Each paw of a walking toy has a roller that may turn only one way; this pawl blocks the other. Positions are from the roller's axle, X to the rear and Y up, with the toy standing.
- Ratchet: 15 teeth, 5 mm outer and 4.2 mm root radius, 2.6 mm wide. At rest the steep face of a tooth stands at X = 0, above the axle, and pushes to the rear with up to 4 N.
- Pivot: a fixed peg of 2 mm at (5.8, 6.2).
- Stop: a fixed pin of 1.6 mm at (2.5, 8.4), which keeps the pawl from falling open when the toy is turned over.
- Width available: 2.6 mm.
- It must drop in by itself, with no spring, and stay free among fluff.
- 400,000 a year.

Without a spring, geometry has to do the holding. The tip of the tooth meets the upright nose first and pushes it to the rear about 1.2 mm below the peg, and that turns the nose down into the ratchet. The nose lies 5.7 mm ahead of the peg, so friction above about 0.2 (1.2 / 5.7) can keep it from sliding deeper under load, but does not lift it out. The pawl's weight has to drop it in; the push then holds it there.

The nose reaches to 4.25 mm from the axle, just off the tooth's root. To let a tooth pass it must rise 0.8 mm on an arm of about 5.6 mm, which is some 8°. The back is shaped to meet the stop pin at 12°, enough to pass and too little to flop over.

The eye has a 2.12 mm hole on the 2 mm peg and a ring 1 mm wide. The pawl is 2.4 mm thick, 0.2 less than its room, and flat on both faces, so the same piece serves left and right paws.

It is moulded in acetal, which slides dry on peg and teeth.

The model, in build123d:

```python
"""Pawl."""

from functools import cache
from build123d import *

PLAY = 0.2
RATCHET_R = 5
RATCHET_WIDTH = 2.6
RATCHET_DEPTH = 0.8
PAWL_AT, PAWL_PEG = Vector(5.8, 6.2), 2  # from the axle


@cache
def make_pawl():
    """It lies on the ratchet by its weight; the origin is the roller's axle."""
    root = RATCHET_R - RATCHET_DEPTH
    with BuildPart() as pawl:
        with BuildSketch():
            Polygon((0.1, root + 0.05), (0.3, root + 0.05), (1.7, RATCHET_R), (PAWL_AT.X, RATCHET_R), PAWL_AT + (0, 1.4), (1.4, RATCHET_R + 1.7), (0.1, RATCHET_R + 0.4), align=None)
            with Locations(PAWL_AT):
                Circle(PAWL_PEG / 2 + 1.1)
                Circle(PAWL_PEG / 2 + 0.06, mode=Mode.SUBTRACT)
        extrude(amount=(RATCHET_WIDTH - PLAY) / 2, both=True)
    return pawl.part


result = make_pawl()
```
